A spinning disc breaks a crop drone's liquid into droplets. It hangs under its motor.

Datum: the lower end of the motor's shaft, z up.
- Shaft 6 mm across, with a flat 2.4 mm from its axis over the lowest 8.6 mm and an M3 thread in its end.
- Liquid falls in from above, round the shaft, within 11 mm of the axis: up to 10 L/min.
- A cover that turns with the disc lies at z = 8.6 mm. Its flat underside begins 27 mm from the axis, and the disc has to carry it.
- 15,000 rpm.
- Fine, even droplets; fertiliser and pesticides; changed in the field with one small key.
- 80,000 a year.

Droplets get finer with rim speed and with how evenly the liquid is shared out. A 60 mm disc at 15,000 rpm has a rim speed of 47 m/s. Bringing 10 L/min of water up to that takes 0.167 × 0.03² × 1,571 = 0.24 N·m.

Eighteen vanes share the liquid and drag it round. They start 14 mm out, end just inside the rim and rise to the cover, which they carry on their outer ends. Between them the rim has eighteen round notches that split each stream again.

Acetal suits it: it takes up little water, so the balance stays, and it stands the usual sprays. At this speed the hoop stress is only 1,410 × 47² = 3 MPa.

The floor is 2.4 mm thick and is clamped to the shaft's end by one M3 screw. The hub's bore has a flat to take the torque. Vanes, notches and hub all draw one way, so a simple two-part mould does.

CAD program (CadQuery, mm):

```python
"""Spray disc. z = 0 is the underside of its floor, 2.4 mm below the end of the motor's shaft; z points up."""

import math
import cadquery as cq

DRAFT = 1.0
SEAM = 127  # where a round face closes, clear of the partings
CLEAR = {3: 3.4, 4: 4.5, 5: 5.5, 6: 6.6, 8: 9.0}  # ISO 273 medium
DISC_D = 60
DISC_VANES = 18


def tan(a):
    return math.tan(math.radians(a))


def rect(x0, x1, y0, y1):
    return [(x0, y0), (x1, y0), (x1, y1), (x0, y1)]


def turned(profile):
    """The (radius, height) profile revolved."""
    solid = cq.Workplane("XZ").polyline(profile).close().revolve(360, (0, 0), (0, 1))
    return solid.rotate((0, 0, 0), (0, 0, 1), SEAM)


disc = turned([
    (0, 0),
    (DISC_D / 2, 0),
    (DISC_D / 2, 2.4),
    (11 / 2, 2.4),
    (11 / 2 - 7.6 * tan(DRAFT), 10),
    (0, 10),
])

vane_length = DISC_D / 2 - 0.5 - 14
vanes = (
    cq.Workplane("XY", origin=(0, 0, 2.4))
    .polarArray(14 + vane_length / 2, 0, 360, DISC_VANES)
    .rect(vane_length, 1.6)
    .extrude(8.6, taper=DRAFT)
)

notches = (  # notches divide the liquid
    cq.Workplane("XY")
    .polarArray(DISC_D / 2, 180 / DISC_VANES, 360, DISC_VANES)
    .circle(2)
    .extrude(11)
)

bore = turned([
    (0, 0),
    (CLEAR[3] / 2, 0),
    (CLEAR[3] / 2, 2.4),
    (6.02 / 2, 2.4),
    (6.02 / 2 + 7.6 * tan(0.55), 10),
    (0, 10),
])
flat = (
    cq.Workplane("XY", origin=(0, 0, 2.4))
    .polyline(rect(2.41, 4, -4, 4))
    .close()
    .extrude(8.6, taper=0.55)
)

result = disc.union(vanes).cut(notches).cut(bore.cut(flat))
```
